- What it does: joins a strain wave reducer to its output bearing and seal, and closes the roof of a sealed foot.
- Datum: the foot's inner seat, z = 0, on the reducer's axis. Above it the foot has a 60 mm bore, 25 mm long; beyond is sea at 4 bar.
- Circular spline: 60 mm outside, face at z = -4, twelve M3 screws on a 27 mm radius.
- Its flexible cup turns at 42.9 mm diameter, up to z = 17.4.
- A carrier presses at z = -7, with six M3 screws on a 33.5 mm radius that run on into the foot.
- Bearing 25 × 41 × 8 mm from z = 20; shaft seal 25 × 47 × 7 mm above it.
- The output's pinion turns above z = 39.
- Load: 16 N m of torque; 780 N sideways at z = 47.5.
- 60 a year.

The side load acts 23.5 mm above the bearing's middle, which makes 18 N m of tilt. Pilot, bearing and seal must therefore be concentric, so I turn the pilot, bearing seat and seal seat in one chucking, from 6061-T6. The end stands in the sea, so it is hard anodised.

A flange, 74 mm across and 7 mm thick, bears on the foot's seat from inside. The 59.95 mm pilot fills the foot's bore and carries an O-ring groove, 3.3 mm wide, at z = 19. The spline sits in a 3 mm deep recess, and its other half is left free for the carrier to centre on.

Inside, 45 mm clears the cup by about 1 mm a side. A ledge stops the bearing from below and a groove above it takes a retaining ring. The seal goes in above them, from the sea side, where it can be changed. The top ends at 38 mm, 1 mm under the pinion.

The model, in build123d:

```python
"""Reducer housing. The foot's inner seat, z = 0 in the brief, is at z = 74 (DECK_Z) here; the sea is at +z in both."""

import math
from build123d import *

PITCH = {3: 0.5, 4: 0.7, 5: 0.8, 6: 1, 8: 1.25, 10: 1}
CLEAR = {3: 3.4, 4: 4.5, 5: 5.5, 6: 6.6, 10: 10.2}
LEAD_IN = 0.3
GROOVE_W = 3.3
BONDED = 0.02  # play of an outer ring that is set in retaining compound
RIM_Z = 34
SHORT_STRUT = 40
DECK_Z = RIM_Z + SHORT_STRUT
SPLINE_OD = 60
SPLINE_SCREW_R = 27
SPLINE_Z = 70
REDUCER_Z, REDUCER_OD, REDUCER_SCREW_R, REDUCER_TOP, REDUCER_RING_Z = 67, 74, 33.5, 112, 93
ROLLER_Z, ROLLER, PINION_SEAL, CLIP_SLOT = 94, (25, 41, 8), (25, 47, 7), 1.3
CLIP_Z = ROLLER_Z + ROLLER[2]
UP = (Align.CENTER, Align.CENTER, Align.MIN)


def polar(r, degrees):
    return r * math.cos(math.radians(degrees)), r * math.sin(math.radians(degrees))


def circle_of(r, count, start=0):
    return [polar(r, start + k * 360 / count) for k in range(count)]


def post(d, z0, z1, mode=Mode.ADD):
    with Locations((0, 0, min(z0, z1))):
        Cylinder(d / 2, abs(z1 - z0), align=UP, mode=mode)


def bore(d, z0, z1):
    post(d, z0, z1, Mode.SUBTRACT)


def tapped(d, mouth, end):
    """A blind thread, with two pitches of core hole under it."""
    bore(d, mouth, end)
    bore(d - PITCH[d], end, end + math.copysign(2 * PITCH[d], end - mouth))


def half_section(start, outside, inside=()):
    """Half section of a turned piece from its steps (diameter, up to z), with a lead-in on every outer corner."""
    def chain(steps):
        floors = [start, *(z for _, z in steps)]
        return [Vector(d / 2, z) for (d, top), low in zip(steps, floors) for z in (low, top)]

    ring = chain(outside) + chain(inside or [(0, outside[-1][1])])[::-1]
    points = []
    for before, here, after in zip(ring[-1:] + ring, ring, ring[1:] + ring):
        back, on = before - here, after - here
        broken = here.X > 0 and on.cross(back).Z > 0 and min(back.length, on.length) > 2.5 * LEAD_IN
        points += [here + back.normalized() * LEAD_IN, here + on.normalized() * LEAD_IN] if broken else [here]
    with BuildSketch(Plane.XZ) as section:
        Polygon(*points, align=None)
    return section.sketch


with BuildPart() as housing:
    revolve(half_section(REDUCER_Z,
                         [(REDUCER_OD, DECK_Z), (SPLINE_OD - 0.05, REDUCER_RING_Z), (56, REDUCER_RING_Z + GROOVE_W), (SPLINE_OD - 0.05, REDUCER_TOP)],
                         [(SPLINE_OD, SPLINE_Z), (45, ROLLER_Z - 1.5), (38, ROLLER_Z), (ROLLER[1] + BONDED, CLIP_Z), (43, CLIP_Z + CLIP_SLOT),
                          (ROLLER[1] + BONDED, REDUCER_TOP - PINION_SEAL[2]), (PINION_SEAL[1], REDUCER_TOP)]), Axis.Z)
    with Locations(*circle_of(SPLINE_SCREW_R, 12, 15)):
        tapped(3, SPLINE_Z, SPLINE_Z + 6.5)
    with Locations(*circle_of(REDUCER_SCREW_R, 6, 30)):
        bore(CLEAR[3], REDUCER_Z, DECK_Z)

result = housing.part
```
